This plate hangs a hip gearmotor from a hinge above it, on the outer side of a wearer's hip. All positions are from the hip axis.

- Gearmotor on the outer face: case 80 mm wide, from 40 mm below to 120 mm above; locating boss 38 mm across and 3 mm high; four M6 bolts on a 94 mm circle, at 45 degrees.
- Hinge fork on the same face: 40 mm wide, lower edge at 124 mm. M5 threads at 13 mm each side, 133 and 153 mm up; 5 mm dowels fixed in it at 13 mm each side, 143 mm up.
- A sensor bracket on the inner face needs M3 threads 7 mm each side, 36 mm up.
- Nothing may rise above 167 mm, where the hinge swings.
- Loads: 70 N m about the axis; separately, 40 N sideways at a sole 1,028 mm below.
- Worn on the body, so light. Four a year.

Sideways load settles the thickness. Just under the fork the plate works alone: 40 N x 1.152 m = 46 N m on a section 64 mm wide. At 5 mm thick that is 172 MPa. 7075-T6 yields at about 460 and leaves 2.7; 6061-T6 would leave 1.4.

A flat outline with many holes suits laser cutting, with the accurate holes drilled in a jig. The plate is 84 mm wide round the gear case and narrows to the fork's 40 mm, with 10 mm radii at the shoulders. It ends at 161 mm.

The two dowels take the torque: 70 / 0.026 = 2,690 N each, or 108 MPa on the hole wall. Their holes are 5.03 mm, a sliding fit, so the fork comes off for service. The screws pass through 5.5 mm.

The boss sits in a 38.4 mm hole. Three slots of 44 x 12 mm under the gear case lighten the plate, and a 56 x 20 mm slot lies above them.

CAD program (build123d, mm):

```python
"""Hip plate."""

from math import cos, pi
from types import SimpleNamespace as Sizes
from build123d import *

CLEAR = {3: 3.4, 4: 4.5, 5: 5.5, 6: 6.6}  # clearance holes
DOWEL_D = 5
DOWEL_SLIDE = DOWEL_D + 0.03
HIP = Sizes(name="Hip", width=80, depth=55, motor=57, flange=6, end_cover=64, bolt=6, bolt_length=70, bolt_circle=94,
            bore=15, key=5, key_length=50, seat_depth=3, keyway=2.3, pilot=38, sleeve=25, bearing=37, proud=2,
            rotor_shaft=8, rotor_bearing=22, plate=5, plate_u=215, rim=2, window=(20, 56), disc=60, disc_t=3, hub=5, boss=41, lobe=55, stop=68, stop_t=6, stop_ear=13, stop_hole=6, way=1, tie=(-30, 58),
            thread=12, washer=(13, 24, 2.5), nut=(18, 6), range=(-25, 120), torque=34, stall=41, grams=2400,
            bought="Brushless DC motor BLHM450K-200FR 24 V 50 W with hollow-shaft gearbox 200:1")
KNEE = Sizes(name="Knee", width=60, depth=48, motor=42, flange=5, end_cover=50, bolt=5, bolt_length=65, bolt_circle=70,
             bore=12, key=4, key_length=45, seat_depth=2.5, keyway=1.8, pilot=34, sleeve=20, bearing=32, proud=1,
             rotor_shaft=6, rotor_bearing=15, plate=5, plate_u=200, rim=3, window=(20, 42), disc=45, disc_t=1.5, hub=4.5, boss=27, lobe=43, stop=54, stop_t=5, stop_ear=10, stop_hole=CLEAR[5], way=-1, tie=(-22, 54),
             thread=10, washer=(10.5, 20, 2), nut=(16, 5), range=(0, 120), torque=17, stall=25, grams=1300,
             bought="Brushless DC motor BLHM230K-200FR 24 V 30 W with hollow-shaft gearbox 200:1")
SHAFT_TIP = 1.5
WINDOW_Y = 44
BRACKET_RISE = 13
BRACKET_SCREWS = [(-7, 36), (7, 36)]
for drive in (HIP, KNEE):
    drive.scale = drive.width / 80
    drive.case_u = drive.plate_u + drive.plate
    drive.face_u = drive.case_u + drive.depth
    drive.hub_u = drive.face_u + drive.proud
    drive.flange_u = drive.hub_u + drive.hub
    drive.head_u = drive.flange_u + drive.disc_t
    drive.tip_u = drive.plate_u - BRACKET_RISE + 0.5
    drive.stub = drive.plate_u - drive.nut[1] - SHAFT_TIP - drive.tip_u
    drive.bolt_at = drive.bolt_circle / 2 * cos(pi / 4)
FORK_WIDTH = 40
FORK_SCREWS = [(x, y) for x in (-13, 13) for y in (133, 153)]
FORK_DOWELS = [(-13, 143), (13, 143)]
TONGUE_TOP_Y, NECK_Y, SHOULDER_Y = 161, 144, 108
PLATE_SLOT, PLATE_SLOT_AT = (44, 12), 30  # lighten the hip plate under the gear case


def bolts(drive):
    return [(x * drive.bolt_at, y * drive.bolt_at) for x in (1, -1) for y in (-1, 1)]


def drive_plate_holes(drive):
    """Pilot for the gear case, its four bolts, and a slot behind the motor."""
    with BuildSketch() as holes:
        Circle(drive.pilot / 2 + 0.2)
        with Locations(*bolts(drive)):
            Circle(CLEAR[drive.bolt] / 2)
        with Locations((0, WINDOW_Y + drive.window[1] / 2)):
            SlotOverall(drive.window[1], drive.window[0], rotation=90)
        with Locations(*BRACKET_SCREWS):
            Circle(1.5)
    return holes.sketch


half, neck = HIP.width / 2 + HIP.rim, FORK_WIDTH / 2
side = [(half, -half), (half, SHOULDER_Y), (neck, NECK_Y), (neck, TONGUE_TOP_Y)]
with BuildPart() as plate:
    with BuildSketch() as outline:
        Polygon(*side, *[(-x, y) for x, y in reversed(side)], align=None)
        fillet(outline.vertices().group_by(Axis.Y)[-1], 3)
        fillet(outline.vertices().filter_by_position(Axis.Y, -half, NECK_Y + 1), 10)
        add(drive_plate_holes(HIP), mode=Mode.SUBTRACT)
        with PolarLocations(PLATE_SLOT_AT, 3, start_angle=180, angular_range=270):
            SlotOverall(*PLATE_SLOT, rotation=90, mode=Mode.SUBTRACT)
    extrude(amount=HIP.plate)
    with Locations(*FORK_SCREWS):
        Hole(CLEAR[5] / 2)
    with Locations(*FORK_DOWELS):
        Hole(DOWEL_SLIDE / 2)

result = plate.part
```
